- One segment of a motor's commutator: it passes current from carbon brushes to the armature coils.
- Datum: shaft axis and the segment's free end; the winding is at the other end.
- 93 segments make the circle, with 0.8 mm of mica between neighbours.
- Insulated clamping cones enter from both ends. Their faces slope at 30 degrees to the axis, from radius 40 at the end face to radius 46, where the cones end 10.5 mm deep. Outside they are cylinders of radius 49.
- Brushes run at radius 58, from 4.5 to 47.5 mm along. Their arms reach 52 mm along, at radius 66.
- Two coil ends of 2.12 mm wire, flattened, arrive at radii of 65 to 70.
- 1,500 rpm; 19 V between neighbours; 55 A through the whole commutator, 88 A for 15 s.
- 93,000 a year.

Current and brush wear call for copper. At 93,000 a year the taper should come with the material, so the bar is sawn from drawn wedge strip: 1.8 mm thick at radius 39 and 3.9 mm at radius 70. Only the side profile and the slit are milled, and the track is turned on the finished armature.

- Dovetails at both ends match the 30-degree cones. Their grooves end in a radius of 1.25 mm, 12.2 mm deep, and leave a neck 39.7 mm long. A 27 g bar pulls outward with about 35 N at 1,500 rpm, so the neck has ample strength.
- The track at radius 58 leaves 9 mm of copper above the dovetail grooves for wear and re-turning. Its free edge has a 1 mm lead-in.
- The riser to radius 70 takes the last 10 mm of the 64 mm length. It starts 2 mm beyond the brush arms.
- A slit 1.6 mm wide and 5 deep holds both flattened wires for welding, with about 1 mm of copper on each side.

The model, in FreeCAD:

```python
"""Commutator bar."""

import math
import FreeCAD as App
import Part
from FreeCAD import Vector

SLOTS = 31
BARS = 3 * SLOTS
MICA = 0.8
COMMUTATOR = 116
BAR_LENGTH = 64
BAR_ROOT = 39
RISER = 10
RISER_RADIUS = 70
VEE_TOP, VEE_MOUTH, VEE_ANGLE, VEE_RADIUS = 49, 40, 30, 1.25
VEE_SLOPE = math.tan(math.radians(VEE_ANGLE))
VEE_DEPTH = (VEE_TOP - VEE_MOUTH) / VEE_SLOPE
SKIM, SKIM_TO, LEAD_IN = 0.4, BAR_LENGTH - RISER - 2, 1  # the track is turned on the wound armature, from its bearing seats
SLIT, SLIT_DEPTH, SLIT_WALL = 1.6, 5, 1  # in each riser, for the flattened ends of two coils


def bar_outline(top):
    """The bar seen from the side: along the shaft, and out from its axis."""
    return [(0, BAR_ROOT), (BAR_LENGTH, BAR_ROOT), (BAR_LENGTH, VEE_MOUTH), (BAR_LENGTH - VEE_DEPTH, VEE_TOP, VEE_RADIUS), (BAR_LENGTH, VEE_TOP), (BAR_LENGTH, RISER_RADIUS),
            (BAR_LENGTH - RISER, RISER_RADIUS), (BAR_LENGTH - RISER, top, VEE_RADIUS), (0, top), (0, VEE_TOP), (VEE_DEPTH, VEE_TOP, VEE_RADIUS), (0, VEE_MOUTH)]


BAR_OUTLINE = bar_outline(COMMUTATOR / 2 + SKIM)
TRACK = [(COMMUTATOR / 2 - LEAD_IN, 0), (COMMUTATOR / 2, LEAD_IN), (COMMUTATOR / 2, SKIM_TO - 2 * SKIM), (COMMUTATOR / 2 + 2 * SKIM, SKIM_TO)]
BAR_SECTION = [(BAR_ROOT, 0), (RISER_RADIUS, 0), *((r, r * math.tan(2 * math.pi / BARS) - MICA) for r in (RISER_RADIUS, BAR_ROOT))]


def corner_arc(before, corner, after):
    """Where a corner's rounding begins, its middle, where it ends, and its radius."""
    here, radius = Vector(*corner[:2], 0), corner[2] if len(corner) == 3 else 0
    if not radius:
        return here, here, here, 0
    back = (Vector(*before[:2], 0) - here).normalize()
    on = (Vector(*after[:2], 0) - here).normalize()
    half = back.getAngle(on) / 2
    reach = radius / math.tan(half)
    middle = here + (back + on).normalize() * (radius / math.sin(half) - radius)
    return here + back * reach, middle, here + on * reach, radius


def corner_arcs(corners):
    return [corner_arc(*three) for three in zip(corners[-1:] + corners, corners, corners[1:] + corners[:1])]


def outline(corners):
    arcs = corner_arcs(corners)
    edges = []
    for (start, middle, end, radius), (following, *_) in zip(arcs, arcs[1:] + arcs[:1]):
        if radius:
            edges.append(Part.Arc(start, middle, end).toShape())
        if (following - end).Length > 1e-6:
            edges.append(Part.LineSegment(end, following).toShape())
    return Part.Face(Part.Wire(edges))


def section(points):
    return Part.Face(Part.makePolygon(points + points[:1]))


BAR_AXIS = Vector(0, 0, -MICA / 2)  # the commutator's axis, seen from a bar

bar = section([Vector(0, y, z) for y, z in BAR_SECTION]).extrude(Vector(BAR_LENGTH, 0, 0))
bar = bar.common(outline(BAR_OUTLINE).extrude(Vector(0, 0, RISER)))

track = section([BAR_AXIS + Vector(x, r, 0) for r, x in [*TRACK, (TRACK[-1][0], 0)]])
bar = bar.cut(track.revolve(BAR_AXIS, Vector(1, 0, 0), 360))

slit = Part.makeBox(RISER, 2 * SLIT_DEPTH, SLIT, Vector(BAR_LENGTH - RISER, RISER_RADIUS - SLIT_DEPTH, SLIT_WALL))
bar = bar.cut(slit)

result = bar.removeSplitter()
Part.show(result)
```
